This is the top deck of an indoor six-legged robot, 200 a year; from the centre between the middle hips, x to the left and y rearward in mm, its underside rests on eight servo horns at (±68, -80), (±68, 0), (±68, 80), (0, -78) and (0, 124), each 23.6 across with four M2 threads on a 17 circle and a 6.8 screw head standing 1.4 proud. Measured from +x toward +y, a horn's first thread stands at 35 degrees at (68, 80) and (-68, -80), at -35 at (68, -80) and (-68, 80), at 0 at (±68, 0) and at 45 at the other two. Posts 6 across with M3 threads join it to a deck 50 below at (0, -54), (±39, -27), (±39, 39) and (0, 102); above it go M2.5 board standoffs (50 x 68 round (0, 64), 23 x 58 round (0, -22)), M3 cover screws at (±44, -68) and (±44, 80), and M6 bushes at (33, 112) and (-30, 106). Plugs under it, within x ±30 and y ±35, must be reachable from above, and each leg brings up to 7.8 N at a foot 160 from its hip. Each of the eight servos turns against its horn with up to 0.94 N m, at stall.

The deck has to hold eight horns in position and still be open in the middle. I rout it from 5 mm PVC sheet, which is stiff and needs no tooling.

A leg's 7.8 x 0.16 = 1.25 N m becomes 25 N at each deck, 50 mm apart. Four M2 screws share it, so each presses on its hole with 6.25 N, or about 0.6 MPa. A stalled servo adds 0.94 / (4 x 0.0085) = 28 N a screw. Together that is at most 34 N on 2 x 5 mm, or 3.4 MPa, far below the 50 MPa or so at which PVC yields.

The outline has a 12.5 mm radius round each hip, neck and tail axis, which covers the horn by 0.7 mm. Hollows between them save mass. A 7 mm hole centres on each horn's screw head.

Post holes are only 3.2 mm, to leave a broad seat: 250 N of screw load on 18 mm2 is 14 MPa. Board standoffs screw into the plate, where 5 mm gives M2.5 threads two diameters long. Six openings with 4 mm corners clear the middle for the plugs. Two lugs at the rear carry the M6 bushes.

The model, in CadQuery:

```python
"""Upper body plate."""

from math import asin, atan2, cos, degrees, dist, radians, sin
import cadquery as cq

PLATE = 5  # black plastic sheet
M2_CLEAR = 2.4
M25 = 2.5
M3 = 3
M6_CLEAR = 6.4
M3_CLOSE = 3.2  # under a post, for a broad seat
LEAD_IN = 0.3
HORN_PCD = 17
HORN_PILOT = 7
BOSS_R = 12.5
HIP_X = 68
HIP_PITCH = 80
NECK_Y = -78
TAIL_Y = 124
ARM_ANGLE = 35  # horn holes of the corner hips
NECK_HORN = 45  # and of neck and tail
HIPS = [(side * HIP_X, row * HIP_PITCH, side * row * ARM_ANGLE) for side in (1, -1) for row in (-1, 0, 1)]
BODY_AXES = HIPS + [(0, NECK_Y, NECK_HORN), (0, TAIL_Y, NECK_HORN)]
BODY_SIDE = [(28, -84, -14), (HIP_X, -HIP_PITCH, BOSS_R), (66, -36, -21), (HIP_X, 0, BOSS_R), (68, 39, -23), (HIP_X, HIP_PITCH, BOSS_R), (42, 118, -27)]
ANTENNA_AT = (-30, 106)
ANTENNA_LUG = [(-21, 119, -7), (*ANTENNA_AT, 7), (-49, 104, -10)]
STOP_AT = (33, 112)
STOP_LUG = [(51, 105, -11), (*STOP_AT, 7), (21, 124, -7)]
BODY_POSTS = [(0, -54), (39, -27), (-39, -27), (39, 39), (-39, 39), (0, 102)]
COVER_POSTS = [(side * 44, y) for side in (1, -1) for y in (-68, 80)]
UPPER_WINDOWS = [(0, -36.5, 56, 19), (0, 17, 22, 10), (0, 59, 42, 62), (0, 66, 64, 44), (29, 0, 26, 44), (-29, 0, 26, 44), (0, -9, 20, 22)]  # over the servo board's plugs
BOARD_HOLES = (50, 68)
CONTROL_Y = 64
COMPUTER_HOLES = (23, 58)
COMPUTER_Y = -22


def polar(r, angle, about=(0, 0)):
    return about[0] + r * cos(radians(angle)), about[1] + r * sin(radians(angle))


def four(pitch, y=0):
    return [(i * pitch[0] / 2, y + j * pitch[1] / 2) for i in (-1, 1) for j in (-1, 1)]


def other_side(circles):
    return [(-x, y, r) for x, y, r in reversed(circles) if x]


def belt(circles):
    """The outline of arcs of these circles and their common tangents."""
    runs = []
    for a, b in zip(circles, circles[1:] + circles[:1]):
        heading = atan2(b[1] - a[1], b[0] - a[0]) - asin((b[2] - a[2]) / dist(a[:2], b[:2]))
        runs.append([polar(c[2], degrees(heading) - 90, c) for c in (a, b)])
    outline = cq.Workplane("XY").moveTo(*runs[0][0])
    for (_, end), following in zip(runs, runs[1:] + runs[:1]):
        outline = outline.lineTo(*end).tangentArcPoint(following[0], relative=False)
    return outline.close()


def bolt_circle(centre=(0, 0), angle=45):
    return [polar(HORN_PCD / 2, angle + 90 * k, centre) for k in range(4)]


def window(x, y, width, length, r=5):
    return cq.Workplane("XY").center(x, y).rect(width, length).extrude(PLATE).edges("|Z").fillet(r)


plate = (
    belt([(0, NECK_Y, BOSS_R), *BODY_SIDE[:-1], *STOP_LUG, (0, TAIL_Y, BOSS_R), *ANTENNA_LUG, *other_side(BODY_SIDE[:-1])])
    # Pilot and four screw holes of each round servo horn
    .pushPoints([(x, y) for x, y, _ in BODY_AXES]).circle(HORN_PILOT / 2)
    .pushPoints([p for x, y, angle in BODY_AXES for p in bolt_circle((x, y), angle)]).circle(M2_CLEAR / 2)
    .pushPoints(BODY_POSTS).circle(M3_CLOSE / 2)
    .pushPoints(COVER_POSTS).circle(M3 / 2)
    .pushPoints([ANTENNA_AT, STOP_AT]).circle(M6_CLEAR / 2)
    .pushPoints(four(BOARD_HOLES, CONTROL_Y) + four(COMPUTER_HOLES, COMPUTER_Y)).circle(M25 / 2)
    .extrude(PLATE)
)

for x, y, width, length in UPPER_WINDOWS:
    plate = plate.cut(window(x, y, width, length, 4))

# Chamfers the mouths of the horn pilots on the underside
result = (
    plate.faces("<Z").edges("%CIRCLE")
    .filter(lambda edge: abs(2 * edge.radius() - HORN_PILOT) < 0.001)
    .chamfer(LEAD_IN)
)
```
